One piece carries the rotor of a 1 kW servo motor and drives the machine; 20,000 a year, at up to 3000 rpm, with 14.3 N m peak, 980 N across the tip and 490 N of thrust either way. From the mounting face, z into the motor, the output end is 24 h6 with 50 mm usable from its tip at z = -55, an 8 mm key 36 long that starts 5 mm from the tip, and an M8 thread 20 deep; it passes a 29.5 mm hole at z 2.5 to 4.5 and runs in bearings 28 x 68 x 18 at z = 7.5, which takes the thrust, and 20 x 47 x 14 at z = 83. Rotor cores and balance rings of 35 mm bore sit from z = 29 to 79 with a 10 x 8 x 40 key centred at 54, and an encoder coupling of 8 mm D-shaped bore starts at z = 97, with 5 mm of depth.

Bending from the belt decides the front end. At the keyway's inner end, 41 mm from the tip, 980 N gives about 37 MPa. At the circlip groove, 26.6 mm across, it gives 33. Both are modest for C45, even with the notches allowed for.

The shaft is turned from bar, and the seats are ground between centres so that they run true to each other. A centre in each end is left for this.

A 40 mm shoulder at z = 25.5 to 29 does two jobs: the front bearing rests on one side, the rotor's first ring on the other. The circlip in front of the bearing takes inward thrust. The rotor seat is 35.03 mm for a press fit, with a keyway 5 mm deep. A small 26 mm shoulder meets the rear bearing's inner ring.

The rear stub is 4.8 mm long, so it ends inside the coupling's bore. A flat 3.3 mm from the axis drives it.

CAD program (CadQuery, mm):

```python
"""Shaft. z = 0 lies in the mounting face; keyways and flat look toward +y."""

from math import radians, tan
import cadquery as cq

LEAD_IN = 0.5
B6328 = (28, 68, 18, 41.5)
B6204 = (20, 47, 14, 28.6)
FRONT_BEARING_Z, REAR_BEARING_Z, BEARING_PRESS = 7.5, 83, 0.01  # shaft seats k5, clearance C3, non-contact seals
FRONT_LIP_Z = FRONT_BEARING_Z + B6328[2]
SHEET_T = 0.5
SHEETS = 88
STACK_Z = 32
STACK_L = SHEETS * SHEET_T
CORE_BORE = 35
CORE_PRESS = 0.03
BALANCE_T = 3
KEY_W = 10
KEY_H = 8
KEY_L = 40
KEY_IN = 5
CLIP_GROOVE_W = 1.6
FRONT_GROOVE_D = 26.6
SHAFT_D, SHAFT_OUT, SHAFT_USABLE, COLLAR_D = 24, 55, 50, 27.7
KEYWAY_W, KEYWAY_DEPTH, KEYWAY_L, KEYWAY_FROM_TIP = 8, 4, 36, 5  # for a key DIN 6885 A 8 x 7
END_THREAD, END_THREAD_L, END_DRILL_L, END_CENTRE_D, STUB_CENTRE_D = 8, 20, 25, 9, 3
SEAT_Z = 1.5  # the bearing's seat begins with a fine step, 1 mm ahead of the 29.5 mm hole
SHOULDER_D, REAR_SHOULDER_D, REAR_SHOULDER_L = 40, 26, 1.2
STUB_D, STUB_FLAT, BOND_PLAY = 8, 3.3, 0.03
HUB_L = 8
HUB_SLOT_DEPTH = 3
HUB_Z = REAR_BEARING_Z + B6204[2]


def section(corners):
    """Half a section through the axis, corners (r, z), for revolve."""
    return cq.Workplane("XZ").polyline(corners).close()


def bored(d, depth, point=140):
    """The room of a drilled hole that runs from the origin toward -z."""
    tip = -depth - d / 2 / tan(radians(point / 2))
    return section([(0, 0), (d / 2, 0), (d / 2, -depth), (0, tip)]).revolve(360, (0, 0, 0), (0, 1, 0))


TAP_DRILL = {2.5: 2.05, 3: 2.5, 4: 3.3, 5: 4.2, 8: 6.8}


def tapped(d, thread, depth):
    """The room of a blind tapped hole that runs from the origin toward -z."""
    return bored(TAP_DRILL[d], depth).union(cq.Workplane("XY").circle(d / 2).extrude(-thread))


def centre(d):
    """The room of a 60 degree centre that runs from the origin toward -z."""
    return section([(0, 0), (d / 2, 0), (0, -d / 2 / tan(radians(30)))]).revolve(360, (0, 0, 0), (0, 1, 0))


STUB_L = HUB_L - HUB_SLOT_DEPTH - 0.2
KEYWAY_Z, KEY_Z = KEYWAY_FROM_TIP + KEYWAY_L / 2 - SHAFT_OUT, STACK_Z + STACK_L / 2
SHAFT_STEPS = [(SHAFT_D, -SHAFT_OUT, SHAFT_USABLE - SHAFT_OUT), (COLLAR_D, SHAFT_USABLE - SHAFT_OUT, SEAT_Z), (B6328[0] + BEARING_PRESS, SEAT_Z, FRONT_LIP_Z), (SHOULDER_D, FRONT_LIP_Z, STACK_Z - BALANCE_T),
               (CORE_BORE + CORE_PRESS, STACK_Z - BALANCE_T, REAR_BEARING_Z - REAR_SHOULDER_L), (REAR_SHOULDER_D, REAR_BEARING_Z - REAR_SHOULDER_L, REAR_BEARING_Z),
               (B6204[0] + BEARING_PRESS, REAR_BEARING_Z, HUB_Z), (STUB_D - BOND_PLAY, HUB_Z, HUB_Z + STUB_L)]
GROOVE_Z = FRONT_BEARING_Z - CLIP_GROOVE_W


def stepped(steps):
    """Corners (r, z) of a stepped shaft, with a lead-in on every edge that stands out."""
    corners = []
    for k, (d, start, end) in enumerate(steps):
        before, after = steps[k - 1][0] if k else 0, steps[k + 1][0] if k + 1 < len(steps) else 0
        rise = min(LEAD_IN, (d - before) / 2)
        corners += [(d / 2 - rise, start), (d / 2, start + LEAD_IN)][rise < LEAD_IN:] if before < d else [(d / 2, start)]
        corners += [(d / 2, end - LEAD_IN), (d / 2 - LEAD_IN, end)] if after < d else [(d / 2, end)]
    return corners


shaft = section([(0, -SHAFT_OUT), *stepped(SHAFT_STEPS), (0, HUB_Z + STUB_L)]).revolve(360, (0, 0, 0), (0, 1, 0))

groove = (
    cq.Workplane("XY", origin=(0, 0, GROOVE_Z))
    .circle(SHOULDER_D / 2)
    .circle(FRONT_GROOVE_D / 2)
    .extrude(CLIP_GROOVE_W)
)
shaft = shaft.cut(groove)

end_hole = tapped(END_THREAD, END_THREAD_L, END_DRILL_L).union(centre(END_CENTRE_D))
shaft = shaft.cut(end_hole.rotate((0, 0, 0), (0, 1, 0), 180).translate((0, 0, -SHAFT_OUT)))
shaft = shaft.cut(centre(STUB_CENTRE_D).translate((0, 0, HUB_Z + STUB_L)))

for width, length, floor, z in (
    (KEYWAY_W, KEYWAY_L, SHAFT_D / 2 - KEYWAY_DEPTH, KEYWAY_Z),
    (KEY_W, KEY_L, CORE_BORE / 2 - KEY_IN, KEY_Z),
):
    keyway = cq.Workplane(cq.Plane((0, floor, z), (0, 0, 1), (0, 1, 0))).slot2D(length, width).extrude(KEY_H)
    shaft = shaft.cut(keyway)

flat = cq.Workplane("XY", origin=(0, STUB_FLAT, HUB_Z)).box(STUB_D, STUB_D, HUB_L, centered=(True, False, False))
result = shaft.cut(flat)
```
